Sixty foot plates a year are needed for a bipedal robot of about 37 kg that walks on level floors indoors.

Datum: the point under the ankle axis, at the middle of the foot's width. The ankle bracket stands on the plate and supports it to 37 mm ahead of and behind the axis. It has four M5 threads, 22 mm apart across the foot and 48 mm along it, centred on the datum. They are 19 mm deep, and reached from below.

A 3 mm rubber sole is glued on underneath, so nothing may stand out there.

The ankle drive can press the toe or the heel down with 60 N m. For balance the robot needs at least 90 mm of foot ahead of the axis and 75 mm behind, and at least 60 mm of width. The ankle leaves 6 mm of height for the plate.

A flat plate does the job, and the question is whether 6 mm is stiff enough. I make it 188 x 67 mm, with the toe 102 mm ahead of the axis and the heel 86 mm behind.

At 60 N m the toe carries 60 / 0.102 = 588 N, 65 mm beyond the bracket's edge. That is 38 N m on a section of 67 x 6 mm, or 95 MPa, and the toe bends about 0.6 mm. At 4 mm it would be 214 MPa and over 2 mm, which would blur the robot's balance, so all of the height is used. 7075 also resists dents from hard steps.

The plate is milled from flat stock. The four M5 screws are countersunk 0.3 mm below the underside, clear of the sole. Corners have a 9 mm radius, and the upper edge a 1.5 mm chamfer, so that the foot doesn't catch or cut.

The part in CadQuery (millimetres):

```python
"""Foot."""

import cadquery as cq

CLEARANCE = {2.5: 2.9, 3: 3.4, 4: 4.5, 5: 5.5, 6: 6.6}
SUNK_HEAD = 2.24  # ISO 10642, in diameters
SUNK = 0.3  # a countersunk head lies this far under the face
FOOT_LENGTH = 188
FOOT_WIDTH = 67
FOOT_THICKNESS = 6
FOOT_CORNER = 9
FOOT_AHEAD = 8
FOOT_SCREWS = [(x, y) for x in (-11, 11) for y in (-24, 24)]  # from the middle of the foot's width and from the ankle axis


foot = (
    cq.Workplane("XY", origin=(0, -FOOT_AHEAD, 0))
    .rect(FOOT_WIDTH, FOOT_LENGTH)
    .extrude(FOOT_THICKNESS)
    .edges("|Z")
    .fillet(FOOT_CORNER)
    .faces(">Z")
    .edges()
    .chamfer(1.5)
    .faces("<Z")
    .workplane(origin=(0, 0, 0))
    .pushPoints(FOOT_SCREWS)
    .cskHole(CLEARANCE[5], SUNK_HEAD * 5 + 2 * SUNK, 90)
)

result = foot
```
